- A toy robot's black left arm needs decoration on its outer side that reads as gold metal armour, from shoulder to wrist.
- Datum: shoulder axis, arm hanging, z up, x rearward, depth 0 at the arm's flat outer face.
- The arm is 19.4 mm wide with 4.5 mm rounded outer edges, and widens above z -19 to a round shoulder of 15 mm radius. Its elbow is at z -36, from where the forearm runs forward, 42 degrees off the upper arm's line. The hand starts 12.7 mm beyond the elbow.
- The arm's seam lies 9 mm behind the outer face; another piece covers the far side.
- The arm's wall is 1.5 mm thick and open behind while the arm is in halves. It has 2.5 mm holes at (0, -25) and (-2, -38).
- Room: up to z 8, 6 mm outward and 3 mm to the sides.
- Fingers may pull at it with 70 N.
- Yearly need: 100,000.

The piece must follow a bent, rounded arm closely and shine like metal. ABS moulds to that shape, takes a vacuum-metallised coat and can be heat-staked.

A half sleeve wraps the elbow as far as the seam, 0.03 mm off the arm. It is about 1.1 mm thick, with raised bands to 2 mm: four across the upper arm and two on the forearm. From it a stepped plate runs up to z 6.6 and stands out at most 4.3 mm. Behind its thick upper steps it is hollowed, which limits sink marks that a bright coat would show.

Two 2.4 mm pegs pass through the arm's holes, and a hot punch spreads each end to a 3.8 mm head. Together they have 9 mm² of section, so a 70 N pull between them gives about 8 MPa. A pull at the plate's top is worse, since it levers about the sleeve's lower end at z -48: 70 N x 54 mm puts about 138 N on the upper peg, which is 31 MPa in the peg and 23 MPa of shear in its 0.8 mm head. That is about all that ABS bears, so the pegs alone would not hold the plate safely. The plate's back is therefore also cemented to the arm, which is ABS too, beside and above the hollow from z -15 up. Those 140 mm² carry the 70 N at about 0.5 MPa on average and 1.5 MPa at the top edge, while a sound cemented joint in ABS bears 5 MPa or more. The metallising leaves this back bare, since cement on the coat would hold no better than the coat does. The cement goes on just before the pegs enter their holes, and the plate stays pressed to the arm until it has set. No screw shows. The core of the mould has the shape of the arm, and the parting lies at the seam.

CAD program (CadQuery, mm):

```python
"""Left armour, drawn with its pegs already staked.

The shoulder axis is y. The arm's flat outer face, depth 0 in the brief, lies at y = -45, and outward is -y.
"""

import math
import cadquery as cq

THIN = 1.5
DRAFT = 1
CUFF_PEGS = [(0, -25), (-2, -38)]
PEG_D = 2.4
STAKE_D = 3.8
STAKE_H = 0.8
ARM_SEAM = 36
ARM_OUT = 45
ARM_W = 9.7
ARM_EDGE = 4.5
ELBOW_Z = -36
ELBOW_BEND = 42
WRIST = 12.5
CUFF_TOP = -21


def sin(degrees):
    return math.sin(math.radians(degrees))


def cos(degrees):
    return math.cos(math.radians(degrees))


def tan(degrees):
    return math.tan(math.radians(degrees))


def rect(u0, u1, v0, v1):
    return [(u0, v0), (u1, v0), (u1, v1), (u0, v1)]


def pad(points, start, end, angle=DRAFT):
    """A sketch square to y, extruded outward from start to end, narrowing by the draft angle."""
    return cq.Workplane("XZ").workplane(offset=start).polyline(points).close().extrude(end - start, taper=angle)


def forearm(points):
    """Points given along the forearm from the elbow, and up from its middle."""
    return [(-s * sin(ELBOW_BEND) - t * cos(ELBOW_BEND), ELBOW_Z - s * cos(ELBOW_BEND) + t * sin(ELBOW_BEND)) for s, t in points]


def sleeve(grow, edge):
    """The arm's outer half below the shoulder, grown all round, its far edge rounded."""
    w, top = ARM_W + grow, CUFF_TOP + 8 + grow
    # Where the elbow's arcs begin and end, measured from the elbow; their radii are 2.5 inside and 8 outside
    inner, outer = (ARM_W + 2.5) * tan(ELBOW_BEND / 2), (ARM_W - 8) * tan(ELBOW_BEND / 2)
    bend_in, wrist_in, wrist_out, bend_out = forearm([(inner, w), (18.5 + grow, w), (18.5 + grow, -w), (-outer, -w)])
    return (
        cq.Workplane("XZ")
        .workplane(offset=ARM_SEAM)
        .moveTo(w, top)
        .lineTo(-w, top)
        .lineTo(-w, ELBOW_Z + inner)
        .tangentArcPoint(bend_in, relative=False)
        .lineTo(*wrist_in)
        .lineTo(*wrist_out)
        .lineTo(*bend_out)
        .tangentArcPoint((w, ELBOW_Z - outer), relative=False)
        .close()
        .extrude(ARM_OUT + grow - ARM_SEAM, taper=DRAFT)
        .faces("<Y")
        .edges()
        .fillet(edge)
    )


def cuff_limits():
    """Between its upper and lower end."""
    return [(-20, CUFF_TOP), *forearm([(WRIST, 16), (WRIST, -16)]), (16, -45), (16, CUFF_TOP)]


def cuff(edge):
    """Half of the ribbed sleeve round the elbow, still solid."""
    end = ARM_OUT + 4
    bands = [
        *[rect(-14, 14, z - 1.9, z) for z in [CUFF_TOP - 0.2 - 2.8 * k for k in range(4)]],
        *[forearm(rect(s - 2.5, s, -14, 14)) for s in (WRIST - 0.2, WRIST - 3.7)],
    ]
    ribs = sleeve(2, edge)
    body = sleeve(1.15, edge).intersect(pad(cuff_limits(), ARM_SEAM, end))
    for band in bands:
        body = body.union(ribs.intersect(pad(band, ARM_SEAM, end)))
    return body


def button():
    """A round boss on the elbow, its rim rounded by 1.2."""
    lean = math.degrees(math.atan2(1.8 - 1.7, 2.4 - 1))
    cut = 1.2 * tan((90 - lean) / 2)
    top = -(ARM_OUT + 2.4)
    return (
        cq.Workplane("XY", origin=(0.5, 0, -40))
        .moveTo(0, -(ARM_OUT + 1))
        .lineTo(1.8, -(ARM_OUT + 1))
        .lineTo(1.7 + cut * sin(lean), top + cut * cos(lean))
        .tangentArcPoint((1.7 - cut, top), relative=False)
        .lineTo(0, top)
        .close()
        .revolve(360, (0, 0, 0), (0, 1, 0))
    )


seat = ARM_OUT + 0.03
part = (
    cuff(3.5)
    .union(pad(rect(-5.9, 6.9, -8, 6.6), seat + 0.9, 49, 35))
    .union(pad(rect(-5.7, 6.1, -19, -3.5), seat + 0.9, 49.3, 28))
    .union(pad(rect(-5.5, 5.9, -36.5, -15), seat + 0.9, 48.2, 35))
)
# Above z -15 the back of this plate is cemented to the arm, so it stays free of the metal coat
part = part.union(pad([(-5.9, 6.6), (6.9, 6.6), (6.9, -8), (6.1, -9), (6.1, -23), (-5.7, -23), (-5.9, -8)], seat, seat + 0.9, 0))
part = part.union(button())
part = part.cut(sleeve(0.03, ARM_EDGE)).cut(pad(rect(-3.2, 3.8, -15, 3.5), seat, 47.2, 25))

# Pegs that pass through the arm's wall, each end spread to a head behind it
through = ARM_OUT - THIN
pins = cq.Workplane("XZ").workplane(offset=through).pushPoints(CUFF_PEGS).circle(PEG_D / 2).extrude(seat - through)
heads = cq.Workplane("XZ").workplane(offset=through - STAKE_H).pushPoints(CUFF_PEGS).circle(STAKE_D / 2).extrude(STAKE_H)

result = part.union(pins.union(heads))
```
